Please design the cross wall at the front of a small quadcopter's body. It joins the plates of the body and carries both front arms. We need 200 a year.

Datum: centre of the wall, x across, y up. The side plates' inner faces are at x = ±49, with M3 clearance holes at y = -26, 0 and 26. Floor and deck meet it at y = ±43, with M3 holes at x = ±43. Their screws enter the wall by about 6 mm.

The arm fork stands against the front face. Its M3 threads are at x = ±36, y = 24.8 and 37.2, and its screws come from behind. Each arm lifts up to 33 N, 190 mm ahead of that face.

Two 10 mm cable tubes pass obliquely within x = ±30, y = 25 to 37. Cooling air for the electronics must also pass, as freely as possible.

The two arms put 66 N x 190 mm = 12.5 N m on the wall. Taken only between the two screw rows, 12.4 mm apart, that is about 510 N a screw, so the fork needs a stiff metal seat. I mill the wall from 6 mm 6061-T6 plate, 98 x 86 mm. That thickness also takes M3 threads in its edges, so the body needs no corner brackets.

The edge threads are 7.5 mm deep, for screws that enter by 6. Their drilled holes run to 9 mm, so the side borders are 10 mm wide.

Most of the rest is opened. A window 62 x 20 mm clears both cable tubes, and three lower ones let the air through. Together they take about 59 % of the area. The bars between them are 3 and 4 mm wide, and all corners have a 3.4 mm radius for the cutter.

The model, in CadQuery:

```python
"""Front bulkhead. Open, for the leads and for the air from the nose."""

import cadquery as cq

PITCH = {2: 0.4, 2.5: 0.45, 3: 0.5, 4: 0.7, 12: 0.75}
CLEAR = {2: 2.4, 2.5: 2.9, 3: 3.4}
ARM_STEP = 62
FRAME_X = 49
FRAME_H = 86
BULK_T = 6
BULK_SIDE, BULK_END = (-26, 0, 26), 43  # tapped holes in its edges
BULK_BAYS = [(0, 29, 62, 20), (30.5, -11, 17, 54), (-30.5, -11, 17, 54)]
FRONT_WINDOWS = [*BULK_BAYS, (0, -11, 36, 54)]
EDGE_TAP = 7.5
PIVOT_X = 57
BLOCK_HOLE_X = -21
BLOCK_HOLE_Z = 6.2


def tapped(body, plane, points, d, depth):
    """Blind threads, drilled three pitches deeper."""
    holes = cq.Workplane(plane).pushPoints(points)
    thread = holes.circle(d / 2).extrude(depth)
    drill = cq.Workplane(plane).pushPoints(points).circle((d - PITCH[d]) / 2).extrude(depth + 3 * PITCH[d])
    return body.cut(thread).cut(drill)


BLOCK_SCREWS = [(s * (PIVOT_X + BLOCK_HOLE_X), ARM_STEP / 2 + t * BLOCK_HOLE_Z) for s in (1, -1) for t in (1, -1)]

plate = cq.Workplane("XY").box(2 * FRAME_X, FRAME_H, BULK_T, centered=(True, True, False))
for x, y, width, height in FRONT_WINDOWS:
    window = cq.Workplane("XY").center(x, y).rect(width, height).extrude(BULK_T).edges("|Z").fillet(3.4)
    plate = plate.cut(window)
plate = plate.cut(cq.Workplane("XY").pushPoints(BLOCK_SCREWS).circle(CLEAR[3] / 2).extrude(BULK_T))
for s in (1, -1):
    side = cq.Plane(origin=(s * FRAME_X, 0, BULK_T / 2), xDir=(0, 1, 0), normal=(-s, 0, 0))
    plate = tapped(plate, side, [(y, 0) for y in BULK_SIDE], 3, EDGE_TAP)
    end = cq.Plane(origin=(0, s * FRAME_H / 2, BULK_T / 2), xDir=(1, 0, 0), normal=(0, -s, 0))
    plate = tapped(plate, end, [(x, 0) for x in (BULK_END, -BULK_END)], 3, EDGE_TAP)

result = plate
```
